A wheel rocker is built from two steel side plates, each 4 mm thick, with inner faces 42 mm apart and a 4 mm floor between their lower edges. The wheel hangs 58 mm outboard of the rocker's centre and carries up to 350 N, so it twists the pair by about 20 N m; a piece is wanted that stops this. The upper edges of the plates slope at 33 degrees from a knee 21 mm above their lower edge, and are straight from 9 to 185 mm along the slope. The floor ends below the 107 mm mark of the slope; 85 mm behind its end, measured level, the welded pivot tube joins the plates again, and up to there they are at least 35 mm deep. Nothing may stand above these edges, since the frame passes close over them. The robot runs indoors, and 600 rockers are made a year.

Two plates and a floor form an open trough, which twists easily. Closing the top turns it into a box as far as the floor reaches, from 15 to 107 mm along the slope. Behind the floor the side plates take the twist by bending in opposite directions: 20,000 / 46 = 435 N on each, over 85 mm to the pivot tube, gives 37,000 N mm, or at most 45 MPa in a section of 4 × 35 mm, which S235 bears easily. At the low end the box is about 46 × 25 mm between wall centres, so 20 N m gives 20,000 / (2 × 1,150) = 8.7 N/mm of shear flow, or 3 MPa in 3 mm steel.

I laser-cut a flat plate from 3 mm S235, 42 mm wide to fit between the sides and flush with their upper edges. It runs from 15 to 165 mm along the slope, which keeps it on the straight part of the edges, so it needs no bend. Two pairs of tenons, 12 mm wide and 3.5 mm long, sit 100 mm apart in notches in the side plates. They hold its angle while it is welded.

CAD program (build123d, mm):

```python
"""Arm bridge. It closes the rocker to a box, against the twist of the overhung tyre."""

from build123d import *

PLATE = 3
HEAVY = 4
TENON = 12
TENON_H = 3.5
ARM_W = 50
BRIDGE = (15, 165)
BRIDGE_TENONS = (40, 140)


def block(size, at=(0, 0, 0), mode=Mode.ADD):
    """A box that stands on the given point."""
    with Locations(at):
        Box(*size, align=(Align.CENTER, Align.CENTER, Align.MIN), mode=mode)


width, (start, end) = ARM_W - 2 * HEAVY, BRIDGE
with BuildPart() as part:
    block((width, end - start, PLATE), (0, (start + end) / 2, -PLATE))
    for along in BRIDGE_TENONS:
        block((width + 2 * TENON_H, TENON, PLATE), (0, along, -PLATE))

result = part.part
```
